Two brass hinges join a desk's flap to its deck, and this strip along the flap's lower edge holds them. From the pins' axis, with y up the flap and z out from its inner face: the hinges are centred at x = ±278, with leaves 60 mm wide and 2.5 mm thick that reach to y = 20, and 3 mm screws, 16 mm long, at y = 11.5, spaced 20 mm. A 22 mm panel begins at y = 28, with a tongue 10 mm long at z = 7.1–13.9. Upright frame members begin at x = ±370 and have grooves 10.2 mm deep at z = 7–14. The strip must keep at least 1 mm from the axis so that the flap can turn. A lean on the open flap loads each hinge with about 70 N. It is seen from both faces; 200 a year.

Screws that carry the flap need solid wood, so the rail is cherry, 22 mm thick like the panel. It fills y = 1.5 to 28, which leaves the hinge axis free.

The hinge leaves lie flush in recesses 2.5 mm deep. Their pilot holes, 2.1 mm wide and 14.5 mm deep, stop 5 mm short of the show face, so no screw tip marks it. The upper edge has a groove 7 mm wide and 10.2 mm deep for the panel's tongue, and about 5 mm of wood is left between it and the screw holes. At each end a tongue 10 mm long goes into the upright member's groove, so the rail is 740 mm between shoulders and 760 mm overall.

CAD program (CadQuery, mm):

```python
"""Flap bottom rail."""

import cadquery as cq

WIDTH = 850
FIT = 0.2
CORNER_R = 3.2  # inside corners of routed recesses
PILOT_D = 2.1
FLAP_T = 22
HINGE_OUT = 1.5
REBATE = 14
PANEL_X = 370
PANEL_LOW = 28
TONGUE_L = 10
GROOVE_W = 7
GROOVE_DEEP = TONGUE_L + FIT
GROOVE_Z = REBATE - GROOVE_W
HINGE_X, HINGE_L = 278, 60
LEAF_W = 20
LEAF_T = 2.5
HINGE_SCREWS = [(x, 11.5) for x in (-20, 0, 20)]
FOOT = (True, False, False)

rail = cq.Workplane("XY", origin=(0, HINGE_OUT, 0)).box(
    2 * PANEL_X, PANEL_LOW - HINGE_OUT, FLAP_T, centered=FOOT
)

tongue = cq.Workplane("XY", origin=(0, HINGE_OUT, GROOVE_Z + FIT / 2)).box(
    2 * (PANEL_X + TONGUE_L), PANEL_LOW - HINGE_OUT, GROOVE_W - FIT, centered=FOOT
)

groove = cq.Workplane("XY", origin=(0, PANEL_LOW - GROOVE_DEEP, GROOVE_Z)).box(
    WIDTH, GROOVE_DEEP, GROOVE_W, centered=FOOT
)

# Room for two hinge leaves and their screws
hinge_recesses = (
    cq.Workplane("XY")
    .pushPoints([(-HINGE_X, 0), (HINGE_X, 0)])
    .rect(HINGE_L + FIT, 2 * LEAF_W + FIT)
    .extrude(LEAF_T, both=True)
    .edges("|Z")
    .fillet(CORNER_R)
)

holes = (
    cq.Workplane("XY", origin=(0, 0, LEAF_T))
    .pushPoints([(s * HINGE_X + x, y) for s in (1, -1) for x, y in HINGE_SCREWS])
    .circle(PILOT_D / 2)
    .extrude(14.5)
)

result = rail.union(tongue).cut(groove).cut(hinge_recesses).cut(holes)
```
